Six M6 button-head screws clamp a polyamide track wheel to its steel hub, and their heads, 10.5 mm across and 3.3 high, would sink into the plastic. Design the part that goes under them. It lies in a recess in the wheel's face, 115 mm across and 6.5 deep, round a hub barrel of 74 mm.

The screws stand on a 94 mm circle, in 7 mm holes through the wheel. On the rear wheels a plate of the track frame stands only 2.5 mm from that face, so nothing may stand proud of it. The wheel warms and swells in use, and works in mud and water. The mower takes eight of these, 1,600 a year.

Under its own head each screw would press on only 48 mm² of polyamide, the ring between a 10.5 mm head and a 7 mm hole. One flat ring under all six gives about 900 mm² per screw, some 19 times as much, so the plastic keeps its clamping force as it warms.

The depth of the recess sets the thickness: 3 mm of ring and 3.3 mm of head leave the heads 0.2 mm below the face. The outside is 114 mm and the bore 75, which leaves 0.5 mm all round in the recess and on the barrel. The six holes are 6.6 mm.

It is a plain flat shape, so it is laser-cut from S235 with no tool to pay for. Tumbling takes off the burr that would cut into the polyamide, and zinc plating keeps rust away.

CAD program (CadQuery, mm):

```python
"""Wheel ring."""

import cadquery as cq

CLEAR = {3: 3.4, 4: 4.5, 5: 5.5, 6: 6.6, 8: 9, 10: 11, 12: 13.5, 16: 17.5}
DISC_BOSS_D = 74
WHEEL_RING_D = 114
WHEEL_RING_T = 3
WHEEL_PCD = 94
WHEEL_SCREWS = 6

result = (
    cq.Workplane("XY")
    .circle(WHEEL_RING_D / 2)
    .circle((DISC_BOSS_D + 1) / 2)
    .extrude(WHEEL_RING_T)
    .cut(
        cq.Workplane("XY")
        .polarArray(WHEEL_PCD / 2, 0, 360, WHEEL_SCREWS)
        .circle(CLEAR[6] / 2)
        .extrude(WHEEL_RING_T)
    )
)
```
